To slacken a strap behind the thigh, the wearer of a lifting suit tilts a plastic ladder lock that he cannot see. The lock has a lug for this, but it is too small for a glove.

We want a grip for that lug:

- The lug is a loop of 2.6 mm round bar, straight for 11.5 mm across.
- The grip must be found by touch and pulled with two gloved fingers, with perhaps 30 N.
- It must not catch on things when walking or sitting.
- It stays on for the suit's life, outdoors.
- Quantity: 400 a year, two for each suit.

A soft tail cannot dig in when the wearer sits, so the grip is a strip of 10 mm webbing, which lies on the 11.5 mm of straight bar with little play. It goes once round the bar and is sewn back on itself over 19 mm.

It hangs about 38 mm below the bar: long enough for two fingers, and short enough not to snag. The tab swings freely on the bar, but the lug holds its top a few millimetres off the strap, and the doubled part there is thicker and stiffer than the single end, so it can be felt.

About 75 mm of 1.5 mm webbing is cut by laser, which seals the ends against fraying. Thirty newtons is nothing for it; the stitching only has to outlast the wear.

The model, in CadQuery:

```python
"""Pull tab."""

import math
import cadquery as cq

WEB = 1.5
PLY = WEB + 0.1  # from one layer of a strap to the next
PIVOT_X, PIVOT_Z, LEAN = -200, 1120, 10
CLEVIS_Z = -30
BAR_X = -35
BAR_Z = CLEVIS_Z
HIP_BAND_SPAN = 238
LOCK_SPAN = 11
LOCK_LUG = (10.5, -22)
WIRE = 3
ON_WIRE = (WIRE + PLY) / 2
PULL_TAB, PULL_TAB_WIDTH = 38, 10


def sin(degrees):
    return math.sin(math.radians(degrees))


def cos(degrees):
    return math.cos(math.radians(degrees))


def eye_side(length, radius, offset, lap=14, closing=20, ease=6):
    """One face of a strip that runs up to a bar, round it and back onto itself, where it is sewn.

    The bar is at the origin and the strip comes in along x; offset is from the strip's middle, toward the bar.
    """
    slope = (radius * (1 + cos(closing)) - ease * (1 - cos(closing)) - PLY) / sin(closing)
    inner, outer = radius - offset, ease + offset
    x = -(radius + ease) * sin(closing) - slope * cos(closing)
    y = ease + PLY - radius
    return [
        (-length, -inner),
        (0, -inner),
        (inner * cos(closing / 2), inner * sin(closing / 2)),
        (-inner * sin(closing), inner * cos(closing)),
        (x + outer * sin(closing), y - outer * cos(closing)),
        (x + outer * sin(closing / 2), y - outer * cos(closing / 2)),
        (x, y - outer),
        (x - lap, y - outer),
    ]


def pull_tab():
    # the lock's lug, in the leaning back's frame and then in the side view
    lug_x = BAR_X - LOCK_LUG[0]
    lug_z = BAR_Z - HIP_BAND_SPAN - LOCK_SPAN + LOCK_LUG[1]
    x = PIVOT_X + lug_x * cos(LEAN) - lug_z * sin(LEAN)
    z = PIVOT_Z + lug_x * sin(LEAN) + lug_z * cos(LEAN)

    # taut from the free end to the wire
    apart = math.hypot(6, PULL_TAB)
    onward = math.degrees(math.atan2(PULL_TAB, 6) - math.asin(ON_WIRE / apart))
    length = math.sqrt(apart**2 - ON_WIRE**2)

    a = eye_side(length, ON_WIRE, WEB / 2, PULL_TAB / 2)
    b = eye_side(length, ON_WIRE, -WEB / 2, PULL_TAB / 2)
    plane = cq.Plane(origin=(x, 0, z), xDir=(cos(onward), 0, sin(onward)), normal=(0, -1, 0))
    return (
        cq.Workplane(plane)
        .moveTo(*a[0])
        .lineTo(*a[1])
        .threePointArc(a[2], a[3])
        .lineTo(*a[4])
        .threePointArc(a[5], a[6])
        .lineTo(*a[7])
        .lineTo(*b[7])
        .lineTo(*b[6])
        .threePointArc(b[5], b[4])
        .lineTo(*b[3])
        .threePointArc(b[2], b[1])
        .lineTo(*b[0])
        .close()
        .extrude(PULL_TAB_WIDTH / 2, both=True)
    )


result = pull_tab()
```
